Design the petrol tank of a mapping aircraft. It holds 19 litres with a little room to expand, and 60 are needed a year.

Take the floor it stands on as the datum. The bay is 392 mm long between two frames. A tube of 55 mm crosses it 148 mm ahead of the bay's middle, with its underside at 286 mm. A 20 mm tube crosses 92 mm behind the middle, underside at 303 mm. For service the tank is lifted 14 mm and drawn out backward under the rear tube. At the stern, where it comes out, the hull is about 220 mm wide inside at the floor and 280 mm at 270 mm up, and its frames need a rim of 10 mm each side.

An expanding stopper for a 34 mm bore closes the top; it carries all the hose nipples and the level probe. Two 20 mm straps run lengthwise over the tank, 40 mm either side of the middle. Fuel weighs 14 kg and sees 3 g.

A closed hollow body for petrol, at 60 a year, suits rotational moulding in HDPE: no seam to leak, and a cheap tool. Blow moulding would give the same body but needs a dearer one.

The section is 184 mm wide at the bottom and 222 mm at the top, so it follows the hull and still passes the frames. At 384 mm long and 268 mm high, with a 2.2 mm wall, it holds about 19.4 litres.

Height is set by the way out. Lifted 14 mm, the body's top reaches 282 mm, 4 mm below the front tube. The neck stands 16 mm higher, at 298 mm, and slips 5 mm below the rear tube. It sits 38 mm behind the middle, between the two tubes.

The way out needs these gaps, as a rotationally moulded height varies by about 1%, here 3 mm. A tall tank still has 1 mm left below the front tube and 2 mm below the rear one. A body 272 mm high would hold 4 x 199 x 380 mm, or 0.3 litres, more. But it would leave under 1 mm below the front tube and 1 to 2 mm below the rear one, so a tall tank would jam.

Long edges are rounded 45 mm below and 28 mm above, and the ends 20 mm, so that powder coats the corners evenly and the straps bend gently. The neck is 46 mm across and moulded shut. Drilling it to 34 mm leaves an inward lip, which the stopper grips.

The model, in CadQuery:

```python
"""Tank."""

import cadquery as cq

TANK_LENGTH, TANK_WIDTHS, TANK_HEIGHT, TANK_WALL = 384, (184, 222), 268, 2.2  # 19 litres and room for them to expand
TANK_ROUNDS = (45, 28)
TANK_END_ROUND = 20
NECK_X = -38
NECK_D = 46
NECK_HEIGHT = 16
NECK_BORE = 34


def tank_section(wall=0):
    """Seen from ahead, standing on y = 0; it narrows downward with the hull."""
    (low, high), top = (width / 2 - wall for width in TANK_WIDTHS), TANK_HEIGHT - wall
    return (
        cq.Sketch()
        .polygon([(-low, wall), (low, wall), (high, top), (-high, top), (-low, wall)])
        .vertices("<Y")
        .fillet(TANK_ROUNDS[0] - wall)
        .reset()
        .vertices(">Y")
        .fillet(TANK_ROUNDS[1] - wall)
        .reset()
    )


def tank_body(wall=0):
    neck = (
        cq.Workplane("XY", origin=(NECK_X, 0, TANK_HEIGHT - 10))
        .circle(NECK_D / 2 - wall)
        .extrude(10 + NECK_HEIGHT - wall)
    )
    return (
        cq.Workplane("YZ", origin=(wall - TANK_LENGTH / 2, 0, 0))
        .placeSketch(tank_section(wall))
        .extrude(TANK_LENGTH - 2 * wall)
        .faces("<X or >X")
        .edges()
        .fillet(TANK_END_ROUND - wall)
        .union(neck)
    )


shell = tank_body().cut(tank_body(TANK_WALL))

result = shell.faces(">Z").workplane(centerOption="CenterOfMass").hole(NECK_BORE, 6)
```
